The two ends of an open toothed belt are fixed to a gantry carriage, one at each end of it. This part holds one belt end down in the carriage's grooves.

- Belt: HTD 5M, 15 mm wide, steel cords. Its teeth lie in eight grooves at 5 mm pitch, cut in a flat land. Above the land the belt's back is 1.74 mm thick.
- Land: in a channel 36 mm wide, running 40 mm in from the carriage's end. M4 threads at ±12.5 mm across and ±10 mm along, from the middle of the eight grooves.
- Room above the land: 13 mm, including screw heads.
- Load: up to 180 N along the belt, reversing.
- It must come off from above, so that a belt can be changed.
- Indoor use; 1200 pieces a year.

The grooves carry the pull: 180 N over eight teeth is 22.5 N each. The clamp only has to stop the teeth climbing out, evenly over all eight.

A flat plate does that, 34 by 40 by 6 mm, milled from 6061. It fills the length of the grooved land and has 1 mm to spare on each side of the channel. Underneath is a bed 16 mm wide and 1.5 mm deep for the belt's back. The back is 1.74 mm thick, so it is squeezed by 0.24 mm when the plate's two edges meet the land. The squeeze is therefore set by the depth of the bed and not by how hard someone turns the screws.

Four 4.5 mm holes take M4 screws from above, two on each side of the belt. With 4 mm heads the stack is 10 mm high, within the 13 mm available.

The model, in build123d:

```python
"""Belt clamp."""

from collections import namedtuple
from types import SimpleNamespace as Sizes
from build123d import *

UP = (0, 0, 1)
LOW = (Align.CENTER, Align.CENTER, Align.MIN)
PITCH = {2.5: 0.45, 3: 0.5, 4: 0.7, 5: 0.8, 12: 1.5}
CLEARANCE = {2.5: 2.7, 3: 3.4, 4: 4.5, 5: 5.5}
COUNTERBORE = {3: 6, 4: 7.5, 5: 9.5}
COUNTERSINK = 2.24  # an ISO 10642 head, in thread diameters
RUN_OUT = 3  # pitches of tap drill under a blind thread
REAM_STOCK, REAM_RUN_OUT = 0.2, 1.5
LEAD_IN = 0.5
Holes = namedtuple("Holes", "kind size depth face spots sink through", defaults=(0, True))


def cleared(size, depth, face, spots, sink=0):
    return Holes("clear", size, depth, face, spots, sink)


def listed(holes):
    return list(vars(holes).values()) if isinstance(holes, Sizes) else [holes] if isinstance(holes, Holes) else holes


def pair(half):
    return -half, half


def grid(xs, ys, zs):
    return [(x, y, z) for x in xs for y in ys for z in zs]


def row(count, pitch, middle=0):
    return [middle + (k - (count - 1) / 2) * pitch for k in range(count)]


def oblong(x0, x1, y0, y1, *radius):
    return [(x0, y0, *radius), (x1, y0, *radius), (x1, y1, *radius), (x0, y1, *radius)]


HTD5 = Sizes(pitch=5, width=15, back=1.17, land=0.57, tooth=[(0.7, 1.85), (1.35, 1), (1.6, 0)], depth=2.16, groove=3.25, face=17, cheek=1.5)
CLAMP = Sizes(half=17, length=40, thick=6, bed=1.5, groove=3, groove_depth=2, groove_l=17)  # HTD 5M: the bed squeezes the belt's 1.74 back by 0.24
CLAMP_OUTLINE, CLAMP_BED = oblong(*pair(CLAMP.half), *pair(CLAMP.length / 2)), oblong(*row(2, HTD5.width + 1), 0, CLAMP.bed)
CLAMP_SCREWS = cleared(4, CLAMP.thick, UP, grid(pair(12.5), pair(10), [CLAMP.thick]))


def sketch(corners, plane=Plane.XY):
    with BuildSketch(plane) as outline:
        Polygon(*[c[:2] for c in corners], align=None)
        for x, y, *radius in corners:
            if radius:
                fillet(outline.vertices().sort_by_distance((x, y, 0))[0], radius[0])
    return outline.sketch


def drill(holes):
    """Cuts rows of holes in the part that is being built."""
    for h in listed(holes):
        with Locations(*[Location(Plane(spot, z_dir=-Vector(h.face))) for spot in h.spots]):
            d = CLEARANCE[h.size] if h.kind in ("clear", "sink") else h.size
            Cylinder(d / 2, h.depth, align=LOW, mode=Mode.SUBTRACT)
            if h.sink:
                Cylinder(COUNTERBORE[h.size] / 2, h.sink, align=LOW, mode=Mode.SUBTRACT)
            if h.kind == "sink":
                Cone(COUNTERSINK * h.size / 2, d / 2, (COUNTERSINK * h.size - d) / 2, align=LOW, mode=Mode.SUBTRACT)
            if h.kind in ("bore", "ream"):
                Cone(d / 2 + LEAD_IN, d / 2, LEAD_IN, align=LOW, mode=Mode.SUBTRACT)
            if h.kind == "tap" and not h.through:
                Cylinder((d - PITCH[d]) / 2, h.depth + RUN_OUT * PITCH[d], align=LOW, mode=Mode.SUBTRACT)
            if h.kind == "ream" and not h.through:
                Cylinder((d - REAM_STOCK) / 2, h.depth + REAM_RUN_OUT, align=LOW, mode=Mode.SUBTRACT)


with BuildPart() as clamp:
    extrude(sketch(CLAMP_OUTLINE), CLAMP.thick, dir=UP)
    extrude(sketch(CLAMP_BED, Plane.XZ), CLAMP.length / 2, both=True, mode=Mode.SUBTRACT)
    drill(CLAMP_SCREWS)

result = clamp.part
```
